This shell covers the back of a robot thumb's inner segment, whose pad side is covered by rubber up to y = 1.5 mm. From the base joint's axis (z to the tip, y to the back), the segment's metal plate has its back face at y = -1.6, with a 2.4 mm screw hole at x = -1, z = 28, entered from the pad side, and a 2.2 mm hole at z = 16; its end blocks rise to y = 5.8 below z = 10.7 and above 35.5. At z = 46 lies the tip joint, in a fork 20 mm wide. Its cheeks have a 7.5 mm radius, and its root, just as wide, reaches 10.3 mm from the joint's axis, up to y = 5.8. Beyond the fork the tip's own shell turns through 100°, and at the base a carrier must pass that has an 8.8 mm end radius and, on the back side, a corner 9.7 mm from the axis; knocks are the only load, the thumb may be 22 mm wide, and 200 are made a year.

The shell follows the moving parts at both ends. Round the base axis it is cut back to a 10.5 mm radius for the carrier. Round the tip axis it leaves 7.9 mm, 0.4 mm off the fork's cheeks, and runs on as a hood behind the joint, to 0.3 mm short of the axis. Within 10.5 mm of that axis both side walls are cut right through up to y = 6.1, since the root of the fork is about as wide as the shell.

With only knocks to take, the wall is 1.2 mm of PA12, sintered and painted, and at most 20.4 mm wide.

Two bosses stand on the metal plate. The one at z = 28 has a 1.7 mm pilot hole for a thread-forming 2.2 mm screw from the pad side, so no screw shows on the back. The one at z = 16 ends in a 2 mm peg that stops the shell turning about that screw. A fine groove, 0.3 mm deep, runs round near the base joint.

CAD program (CadQuery, mm):

```python
"""Thumb first shell."""

import math
import cadquery as cq

FIRST_L = 46
FORK_R = 7.5
LEAD = 0.3  # lead-in of bores
PLATE_BACK = 3.6
BLOCK_BACK = 5.8
THUMB_PLATE = 2  # the thumb stands against two fingers, and the plate of its first frame is so much thicker
FIX_X = -1
FIRST_SCREW = 28
FIRST_PEG = 16
PEG_D = 2
BOSS_D = 4.6
SEAM, SHELL_WALL, SKIN_R, SHELL_END, SKIN_N = 1.5, 1.2, 10.5, 7.5, 3.2
LINE_W = 0.5
LINE_DEPTH = 0.3
THUMB_COLLAR = 12.2
THUMB_FIRST = [(4, 9.9, 10.8, 10), (22, 10.2, 11.8, 10.6), (FIRST_L, 10, 10.8, 10.2)]
GAP = 0.3


def section(z, half, front, back, mid, count):
    """The outline at height z: two superellipse halves that meet at y = mid."""
    edges = []
    for way, high in ((1, -front - mid), (-1, back - mid)):
        fine = []
        for k in range(401):
            t = k * math.pi / 400
            u = way * math.copysign(abs(math.cos(t)) ** (2 / SKIN_N), math.cos(t))
            rise = abs(math.sin(t)) ** (2 / SKIN_N) * (0 < k < 400)
            fine.append(cq.Vector(half * u, mid + high * rise, z))
        run = [0.0]
        for a, b in zip(fine, fine[1:]):
            run.append(run[-1] + (b - a).Length)
        points, i = [fine[0]], 0
        for k in range(1, count):
            s = run[-1] * k / count
            while run[i + 1] <= s:
                i += 1
            points.append(fine[i] + (fine[i + 1] - fine[i]) * ((s - run[i]) / (run[i + 1] - run[i])))
        points.append(fine[-1])
        ways = [cq.Vector(0, -w * way * run[-1] / count, 0) for w in (1, -1)]
        parameters = [float(k) for k in range(count + 1)]
        edges.append(cq.Edge.makeSpline(points, tangents=ways, parameters=parameters, scale=False))
    return cq.Wire.assembleEdges(edges)


def even(rows, count):
    """Rows at even steps, on curves that pass through the given ones without overshoot."""
    steps = [math.hypot(b[0] - a[0], max(abs(v - u) for u, v in zip(a[1:], b[1:]))) for a, b in zip(rows, rows[1:])]
    rates = [[(v - u) / h for u, v in zip(a, b)] for a, b, h in zip(rows, rows[1:], steps)]
    slopes = [rates[0], *([2 * p * q / (p + q) if p * q > 0 else 0 for p, q in zip(a, b)] for a, b in zip(rates, rates[1:])), rates[-1]]
    out = []
    for i in range(count):
        s, k = i * sum(steps) / (count - 1), 0
        while k < len(steps) - 1 and s > steps[k]:
            s, k = s - steps[k], k + 1
        t, h = s / steps[k], steps[k]
        out.append([
            (1 + 2 * t) * (1 - t) ** 2 * a + t * (1 - t) ** 2 * h * p + t * t * (3 - 2 * t) * b + t * t * (t - 1) * h * q
            for a, b, p, q in zip(rows[k], rows[k + 1], slopes[k], slopes[k + 1])
        ])
    return out


def digit_skin(rows, wall=0.0):
    """The solid inside the skin, or inside a wall of that thickness."""
    count = 2 * len(rows)
    rows = even(rows, count)
    sections = []
    for k, r in enumerate(rows):
        a, b = rows[max(k - 1, 0)], rows[min(k + 1, count - 1)]
        sizes = [r[i] - wall * math.hypot(1, (b[i] - a[i]) / (b[0] - a[0])) for i in (1, 2, 3)]
        sections.append(section(r[0], *sizes, SEAM - 0.2, 12))
    return cq.Workplane(obj=cq.Solid.makeLoft(sections))


start, end = SHELL_END - 2, FIRST_L - GAP
hood = FORK_R + 0.4  # the radius round the second joint that the shell leaves free
seat = THUMB_PLATE - PLATE_BACK

side = (
    cq.Workplane("YZ")
    .moveTo(SEAM, start)
    .rect(20 - SEAM, end - start, centered=False)
    .extrude(20, both=True)
    .cut(cq.Workplane("YZ").circle(SKIN_R).extrude(30, both=True))
    .cut(cq.Workplane("YZ").moveTo(0, FIRST_L).circle(hood).extrude(30, both=True))
)
shell = digit_skin(THUMB_FIRST).cut(digit_skin(THUMB_FIRST, SHELL_WALL)).intersect(side)

# room for the root of the fork
root = (
    cq.Workplane("YZ")
    .moveTo(0, FIRST_L)
    .circle(SKIN_R)
    .extrude(20, both=True)
    .intersect(cq.Workplane("YZ").rect(BLOCK_BACK + 0.3, 60, centered=False).extrude(30, both=True))
)
shell = shell.cut(root)

for z, d in ((FIRST_SCREW, BOSS_D), (FIRST_PEG, PEG_D + 1.6)):
    depth = min(even(THUMB_FIRST, 40), key=lambda r: abs(r[0] - z))[3]
    boss = cq.Workplane("XZ", origin=(FIX_X, seat, z)).circle(d / 2).extrude(-(depth - 0.7 - seat))
    shell = shell.union(boss)

peg = (
    cq.Workplane("XZ", origin=(FIX_X, seat, FIRST_PEG))
    .circle(PEG_D / 2)
    .extrude(2)
    .faces("<Y")
    .chamfer(LEAD)
)
shell = shell.union(peg)

# pilot of a 2.2 mm thread-forming screw
pilot = cq.Workplane("XZ", origin=(FIX_X, seat, FIRST_SCREW)).circle(1.7 / 2).extrude(-6.5)
shell = shell.cut(pilot)

# the seam: a fine groove in the skin, round the first joint
seam_line = (
    cq.Workplane("YZ")
    .circle(THUMB_COLLAR + LINE_W / 2)
    .circle(THUMB_COLLAR - LINE_W / 2)
    .extrude(20, both=True)
    .cut(digit_skin(THUMB_FIRST, LINE_DEPTH))
)

result = shell.cut(seam_line)
```
